- The skin of a forearm or back pad that is gripped, leaned on and sweated on; it must wipe clean.
- It encloses a foam cushion on a plywood board, 284 x 130 mm, 23 mm corner radii, 34 mm high in the middle, with a crowned top and a 12 mm radius round its top edge.
- The board's back has a rebate round its edge, 14 mm wide and 1 mm deep, for the cover's margin. Inside that, the board must bear directly on steel. On the back pad the steel also covers one long edge of the back, with its two corners.
- No seams where skin rests.
- 9,000 a year; the same pad is used in three places.

The crowned top curves both ways, so the material has to stretch. I choose a vinyl-coated knit: the coating wipes clean and the knit gives. At 1 mm thick it fills the rebate exactly and leaves the board's middle on the steel.

A sewn box cover would put seams round the top edge, under the forearm. This one is a single flat blank, stretched over the padded board itself, so it needs neither a sewing pattern nor a forming tool. The margin runs 15 mm in from the pad's outside edge and is stapled into the rebate, then trimmed. The surplus at the four rounded corners is gathered in pleats on the back, out of sight and touch. Left folded, a pleat is three layers, 3 mm in a 1 mm rebate, and would hold the back pad's board off its steel at two corners. So each fold is cut out, from the margin's inner edge to just short of the bend, and the cut edges are butted and stapled down as a single layer.

Finished, the cover measures 286 x 132 mm outside, with 24 mm corners.

CAD program (FreeCAD, mm):

```python
"""Pad cover. A flat piece of cloth, as it lies once it is stretched over the foam and folded behind the board."""

import FreeCAD as App
import Part
from FreeCAD import Vector

PAD_L, PAD_W, PAD_T, PAD_R = 286, 132, 35, 24
PAD_EDGE = 13
CROWN_ALONG, CROWN_ACROSS = 2400, 600  # radii of the padded face
COVER, FOLD = 1, 15  # artificial leather, and its margin, which lies in a rebate in the board's back
BOARD_EDGE = 2


def pad_block(inset, z, height):
    length, width = PAD_L - 2 * inset, PAD_W - 2 * inset
    block = Part.makeBox(length, width, height, Vector(-length / 2, -width / 2, z))
    uprights = [e for e in block.Edges if abs(e.tangentAt(e.FirstParameter).z) > 0.9]
    return block.makeFillet(PAD_R - inset, uprights)


def cushion(inset, base):
    """The crowned shape of a pad, less inset all round, from z = base up; the board's back bears on the steel at z = 0."""
    axis = Vector(0, 0, PAD_T - CROWN_ALONG)
    centre_z = PAD_T - CROWN_ACROSS
    radius = CROWN_ACROSS - inset
    left, right = Vector(0, -radius, centre_z), Vector(0, radius, centre_z)
    arc = Part.Arc(left, Vector(0, 0, centre_z + radius), right).toShape()
    half_disc = Part.Face(Part.Wire([arc, Part.makeLine(right, left)]))
    half_disc.rotate(axis, Vector(0, 1, 0), -10)
    crown = half_disc.revolve(axis, Vector(0, 1, 0), 20)

    pad = crown.common(pad_block(inset, base, PAD_T)).Solids[0]
    top = max(pad.Faces, key=lambda f: f.CenterOfMass.z)
    return pad.makeFillet(PAD_EDGE - inset, top.Edges)


def padding(inset):
    """The pad's outside, or with inset = COVER the inside of its cover."""
    pad = cushion(inset, inset)
    back = min(pad.Faces, key=lambda f: f.CenterOfMass.z)
    return pad.makeFillet(BOARD_EDGE + COVER - inset, back.Edges)


# the butted cuts behind each corner, where the pleats' folds are cut out, are not drawn
result = padding(0).cut(padding(COVER)).cut(pad_block(FOLD, 0, COVER))
Part.show(result)
```
